An actuator's rod has to push a loose carrying plate upward, and this is the piece between them. It must never pull the plate down: if the plate is held up, your part sinks away under it by up to 10 mm.

Datum is the plate's underside at rest. The plate is 20 mm thick with a 20.4 mm square hole, which opens below at 45° to 26.4 mm, the last 1.4 mm straight. Grooves run down two opposite walls of the hole, 4.2 mm deep by 7.8 wide and 2.2 deep by 4.8 wide.

The rod is 9 mm across and ends 4.5 mm above its 4.2 mm cross eye, which lies 13.7 mm up. Retracted, the actuator's 12 mm square tube comes to 9 mm below the eye. At the bottom of the stroke your part stops 1 mm above an 18 mm square curb round the actuator's opening, and liquid drips from above.

Peak push 80 N. 20 a year.

To push without pulling, the block only needs a foot. It is a 20 mm square post with a foot 26 mm wide, flared at 45° to match the plate's seat. The slope centres the plate, and the foot overhangs the 18 mm curb like a roof.

The post stands 12 mm proud of the plate. When it sinks by 10 mm, it still fills the hole over the plate's full thickness.

Inside, a 9.4 mm bore takes the rod, and a 13 mm square socket, 5.7 mm deep, makes room for the tube, which enters by 4.7 mm. An M4 screw through the eye is the pin. It ends in an insert, and its head and tip run in the plate's two grooves.

The walls beside the rod are 5.3 mm thick, so 80 N presses on them with 80 / (2 x 5.3 x 4) = 1.9 MPa. PETG is ample. I print the block upside down: the socket opens upward and the foot's flare needs no support.

CAD program (build123d, mm):

```python
"""Central block. The head of the lift: its foot pushes the spider (the carrying plate) up and roofs the actuator's opening, and the actuator's eye is pinned inside it."""

from build123d import *

LOW = (Align.CENTER, Align.CENTER, Align.MIN)
FIT = 0.2  # play a side where printed pieces plug together
EDGE = 0.5
INSERT_L = {3: 4, 4: 6, 5: 7}  # heat-set inserts, in holes of the thread + 1
RAIL_H = 20
CASE_H = 32  # the board's case with its lid, under the rails
RAIL_TOP = CASE_H + RAIL_H
BASE_T = 8
CARRIER_H = 48
CARRIER_Z = RAIL_TOP + BASE_T
CARRIER_TOP = CARRIER_Z + CARRIER_H
LIFT_RANGE, LIFT_SPARE = (-10, 20), 3  # spare: under the lowered spider, so that the end switch trips first
SPIDER_H = 20
SPIDER_Z = CARRIER_TOP - LIFT_RANGE[0] + LIFT_SPARE
SPIDER_TOP = SPIDER_Z + SPIDER_H
BLOCK_W, BLOCK_PROUD = 20, 12
BLOCK_FOOT, BLOCK_LAND = 3, 1.6  # flared foot that carries the spider
CROSS_SCREW_Z = SPIDER_TOP - 6.3
ACTUATOR_CLOSED = 82
ACTUATOR_TUBE, ACTUATOR_TOP, ACTUATOR_ROD_D = 12, 73, 9
ACTUATOR_EYE = 4.2


def block_foot(grow):
    with BuildPart() as foot:
        width = BLOCK_W + 2 * (BLOCK_FOOT + grow)
        Box(width, width, BLOCK_LAND - grow, align=LOW)
        extrude(foot.faces().sort_by(Axis.Z)[-1], BLOCK_FOOT, taper=45)
    return foot.part


pin = CROSS_SCREW_Z - SPIDER_Z
with BuildPart() as block:
    Box(BLOCK_W, BLOCK_W, SPIDER_H + BLOCK_PROUD, align=LOW)
    chamfer(block.edges().group_by(Axis.Z)[-1], EDGE)
    add(block_foot(0))
    Box(ACTUATOR_TUBE + 2 * EDGE, ACTUATOR_TUBE + 2 * EDGE, pin - ACTUATOR_CLOSED + ACTUATOR_TOP + 2 * EDGE, align=LOW, mode=Mode.SUBTRACT)
    Cylinder(ACTUATOR_ROD_D / 2 + FIT, pin + ACTUATOR_ROD_D / 2 + EDGE, align=LOW, mode=Mode.SUBTRACT)
    with Locations(Pos(BLOCK_W / 2, 0, pin) * Rot(0, 90, 0)):
        CounterBoreHole(ACTUATOR_EYE / 2, 2.5, INSERT_L[3])

result = block.part
```
